In a four-finger gripper one lead screw moves all the fingers. This part rides on the screw's nut and pulls or pushes a pair of links for each finger.

From the screw's axis:
- Nut: 10.2 mm body through the middle; its flange is held by two M3 screws on a 16 mm circle.
- Two fixed neck plates, 14 mm wide and 4.76 mm thick, run along the screw on opposite sides, inner faces 13 mm out. They are the only thing that can stop the nut from turning. Travel is 115 mm.
- Finger links: 5 mm pins, 46 mm out, at 45 degrees to the neck plates. Each pair of links leaves an 11.5 mm gap.

The motor can load each pin with 113 N along the screw, and up to 520 N in or out when the fingers are nearly shut. Screw torque is up to 1 N m. Weight matters. Two a year.

The part is a flat cross with its arms at 45 degrees. All of its outline is cut by laser from 12.7 mm 6061 plate; the four pin holes are then drilled from the side, in a jig, and the two M3 holes drilled and tapped. The nut's bore is cut small and drilled out to 10.3 mm, for a laser does not hold 0.1 mm of play through plate this thick.

Each arm is 10.9 mm wide, so the links on both sides have 0.3 mm of play. Pins sit at half thickness in 5.1 mm holes, and the in-and-out force then does not bend the arm.

Slots 14.6 mm wide open outwards between the arms and straddle the 14 mm neck plates. They guide the spider and stop it from turning, so no extra guide rod is needed. Their 0.3 mm of play on each side, 15 mm out, becomes 0.9 mm at the pins. That is more than the links have, so the links rub on the arms and take some of the screw's torque first: at most 1000 / (4 x 46) = 5 N at each pin, which does no harm. Anodising gives the sliding edges a harder skin.

The slots narrow the arm roots to 8.7 mm. There 113 N gives 113 x 34 / 234 = 16 MPa of bending, and 520 N adds 5 MPa. The middle is loaded harder: across the bore and the M3 holes 9.7 mm is left to carry two arms. That gives at most 2 x 113 x 32.5 / 261 = 28 MPa of bending, and the in-and-out force adds 2 x 520 x 0.71 / (9.7 x 12.7) = 6 MPa. 6061-T6 yields at about 240 MPa, so both sections hold. The 12.7 mm thickness also leaves 3.8 mm above and below each pin hole.

The model, in CadQuery:

```python
"""Spider."""

import cadquery as cq

THICK = 12.7
PLATE = 6.35
SKIN = 2.28
NECK_X = 13
NECK_W = 14
HUB_PIN = (46, 0)
PIN_HOLE = 5.1
ROOT_OUT = PLATE / 2 + SKIN
SPIDER_LUG, CLAW_NUT_CIRCLE = 2 * ROOT_OUT, 16
FINGER_ANGLES = [45 + 90 * k for k in range(4)]


def lug_holes(body, radius, z, width):
    pin = (
        cq.Workplane("XZ", origin=(radius, 0, z))
        .circle(PIN_HOLE / 2)
        .extrude(width, both=True)
    )
    for angle in FINGER_ANGLES:
        body = body.cut(pin.rotate((0, 0, 0), (0, 0, 1), angle))
    return body


spider = cq.Workplane("XY").rect(2 * NECK_X, 2 * NECK_X).extrude(THICK)
arm = cq.Workplane("XY").rect(2 * HUB_PIN[0] + 13, SPIDER_LUG).extrude(THICK)
for angle in FINGER_ANGLES[:2]:
    spider = spider.union(arm.rotate((0, 0, 0), (0, 0, 1), angle))

# these forks ride on the neck plates
notches = (
    cq.Workplane("XY")
    .rarray(2 * (NECK_X + 7.3), 1, 2, 1)
    .rect(20, NECK_W + 0.6)
    .extrude(THICK)
    .edges("|Z")
    .fillet(2.5)
)
spider = (
    spider.cut(notches)
    .edges("|Z")
    .filter(lambda e: abs(abs(e.Center().y) - NECK_X) < 0.01)
    .fillet(2.5)
)

bores = (
    cq.Workplane("XY")
    .circle(10.3 / 2)
    .extrude(THICK)
    .union(
        cq.Workplane("XY")
        .polarArray(CLAW_NUT_CIRCLE / 2, 90, 360, 2)
        .circle(3 / 2)
        .extrude(THICK)
    )
)
spider = spider.cut(bores)
spider = lug_holes(spider, HUB_PIN[0], THICK / 2, SPIDER_LUG)

result = spider
```
